- Closes the litter bin of a turf-cleaning robot. A blower sucks air through the bin, so the cover has to seal.
- Bin top: HDPE, flat over 530 x 335, with a centred opening of 440 x 270.
- Two M6 threaded inserts stand on the long centre line, 242 either side of the middle.
- A foam strip, 8 x 8, runs 3 to 11 outside the opening's edge. It seals when squeezed to 5.5.
- Two acrylic rings, 16 across, 6.6 in the bore and 4 high, are glued under the cover's holes. They land on the inserts' heads, which stand 1.5 proud, and so stop the cover 5.5 above the bin.
- Suction: 1.6 kPa below the outside air.
- The crew opens it by hand several times a day and wants to see how full the bin is beforehand.
- It sits under a closed lid, out of the sun, in dust and damp.
- 60 a year.

Seeing the litter without opening the bin calls for a clear sheet. Acrylic, laser-cut in one pass with its holes, needs no tool and no further work.

The sheet is 520 x 320 with corners of 24. It covers the foam with at least 14 mm to spare and stays inside the bin's flat top. Two 8 mm holes, 242 from the middle, take hand knobs.

These holes are wide for the sake of hot and cold days. HDPE grows about 0.08 mm per metre and kelvin more than acrylic, which makes 1.2 mm over the 484 between the inserts at 30 K. Two common 6.6 holes would together allow only 0.6 on M6 studs; at 8 they allow 2 mm, and the knobs' feet, 12 across, still cover them. The rings underneath need the same room, so their designer is asked to open the bores from 6.6 to 8.

Two fixings are enough because the suction helps. Over the sealed area of 462 x 292 it presses the cover down with 216 N, while the squeezed foam pushes back with far less.

That pressure sets the thickness. A strip across the short span of 284 mm carries 0.0016 x 284² / 8 = 16 N mm per millimetre of width. At 5 mm thick this is about 4 MPa, and the middle sags by less than 5 mm into the open bin.

The model, in FreeCAD:

```python
"""Bin cover."""

import FreeCAD as App
import Part
from FreeCAD import Vector

BIN_COVER = (520, 320, 5)
KNOB_X = 242
KNOB_HOLE = 8  # for M6 studs, as the bin grows and shrinks more than the cover


def holes(diameter, points):
    """Round faces at those points, to be cut from a sketch as holes."""
    return [Part.Face(Part.Wire(Part.makeCircle(diameter / 2, Vector(*point)))) for point in points]


def plate(width, length, thickness, radius, *bores, centre=(0, 0)):
    """A flat plate with round corners; each of bores is a diameter and its places."""
    x, y = width / 2, length / 2
    a, b = x - radius, y - radius
    up = Vector(0, 0, 1)
    outline = Part.Wire([
        Part.makeLine(Vector(x, -b, 0), Vector(x, b, 0)),
        Part.makeCircle(radius, Vector(a, b, 0), up, 0, 90),
        Part.makeLine(Vector(a, y, 0), Vector(-a, y, 0)),
        Part.makeCircle(radius, Vector(-a, b, 0), up, 90, 180),
        Part.makeLine(Vector(-x, b, 0), Vector(-x, -b, 0)),
        Part.makeCircle(radius, Vector(-a, -b, 0), up, 180, 270),
        Part.makeLine(Vector(-a, -y, 0), Vector(a, -y, 0)),
        Part.makeCircle(radius, Vector(a, -b, 0), up, 270, 360),
    ])
    sketch = Part.Face(outline).translated(Vector(*centre))
    for diameter, points in bores:
        sketch = sketch.cut(holes(diameter, points))
    return sketch.Faces[0].extrude(Vector(0, 0, thickness))


result = plate(*BIN_COVER, 24, (KNOB_HOLE, [(-KNOB_X, 0), (KNOB_X, 0)]))
Part.show(result)
```
